Between a grill's firebox and the painted end wall of its cabinet there must be a screen against radiant heat. Distances are from the firebox's middle, heights from the shelf that the screen stands on.

- Firebox: 250 °C, reaching 357 out at height 125 and flaring wider above.
- End wall: inner face at 388, with a carrier to 387 up to height 34.
- Shelf: from 282 to 387 out and 210 long, with clearance holes for 4.2 mm screws from below, 345 out and 70 to each side.
- Worktop underside: height 134.
- A front screen is screwed to this part from behind, on a plane 221.5 ahead of the middle: 4.2 mm tapping screws 335 out, at heights 43 and 103.
- At one end a gas pipe, 16 in diameter, runs from 250 to 154 ahead, 325 out at height 7.
- The grill has one at each end, 5,000 a year. One part for both ends is preferred.

Radiation is the main load here, so the surface matters: I leave the galvanised sheet bright and unpainted. It is 1.5 mm thick, which gives the tapping screws something to bite in, and is laser cut and folded.

The screen stands 376 mm out, with air on both sides: about 17 mm to the firebox and 11 to the carrier. It is 446 long and ends at height 127, 7 mm under the worktop. A foot 42 wide and 180 long rests on the shelf, with two 3.3 mm pilot holes. Beyond the foot the screen starts 23 mm up, which clears the gas pipe by 8 mm.

Both ends return inward by 54 mm. The front return carries the front screen. The rear one has the same holes, so the part can be turned half round and used at the other end of the grill.

The part in FreeCAD (millimetres):

```python
"""End shield. Bright sheet between the firebox and the top frame's end, standing on the bracket"""

import FreeCAD as App
import Part
from FreeCAD import Vector

WIDTH = 780
CASTOR_H, PLATE_T, BASE_H, SIDE_H, FRAME_H = 135, 4, 40, 588, 172
SHEET = 1.5
BASE_Z = CASTOR_H + PLATE_T
FLOOR_Z = BASE_Z + BASE_H
SEAM_Z = FLOOR_Z + SIDE_H
TOP_Z = SEAM_Z + FRAME_H
PILOT = 3.3
RIM_Z = TOP_Z + 51
FOOT_Z = -172
STANDOFF = 15
BRACKET_W = 210
BRACKET_Z = RIM_Z + FOOT_Z - STANDOFF
SHIELD_X = 376
SHIELD_Y = 223
SHIELD_LIP = 54
SHIELD_STEP = SEAM_Z + 59
SHIELD_TOP = TOP_Z - 9
SHIELD_FEET, SHIELD_SCREWS = [(345, y) for y in (-70, 70)], [(335, SHIELD_STEP + z) for z in (20, 80)]  # x, y and x, z


def pierce(normal, points, d, reach=WIDTH):
    """Round holes, square to the plane, through all within reach of it."""
    return [Part.makeCylinder(d / 2, 2 * reach, p - normal * reach, normal) for p in points]


def folded(outer, inner, bends, t=SHEET):
    """Sheet left between two blocks, bent at the selected edges; the inside radius is t."""
    outer = outer.makeFillet(2 * t, [e for e in outer.Edges if bends(e.CenterOfMass)])
    inner = inner.makeFillet(t, [e for e in inner.Edges if bends(e.CenterOfMass)])
    return outer.cut(inner)


x, y, low, top = SHIELD_X, SHIELD_Y, SHIELD_STEP - BRACKET_Z, SHIELD_TOP - BRACKET_Z

wall = folded(
    Part.makeBox(SHIELD_LIP, 2 * y, top - low, Vector(x - SHIELD_LIP, -y, low)),
    Part.makeBox(SHIELD_LIP - SHEET, 2 * (y - SHEET), top - low, Vector(x - SHIELD_LIP, SHEET - y, low)),
    lambda c: c.x > x - 2 * SHEET and abs(c.y) > y - 2 * SHEET,
)

foot_w = BRACKET_W - 30
foot = folded(
    Part.makeBox(42, foot_w, top, Vector(x - 42, -foot_w / 2, 0)),
    Part.makeBox(42 - SHEET, foot_w, top - SHEET, Vector(x - 42, -foot_w / 2, SHEET)),
    lambda c: c.x > x - 2 * SHEET and c.z < 2 * SHEET,
)

feet = pierce(Vector(0, 0, 1), [Vector(u, v, 0) for u, v in SHIELD_FEET], PILOT, SHEET)
screws = pierce(Vector(0, 1, 0), [Vector(u, 0, z - BRACKET_Z) for u, z in SHIELD_SCREWS], PILOT)

result = wall.fuse(foot).cut(feet + screws).removeSplitter()
Part.show(result)
```
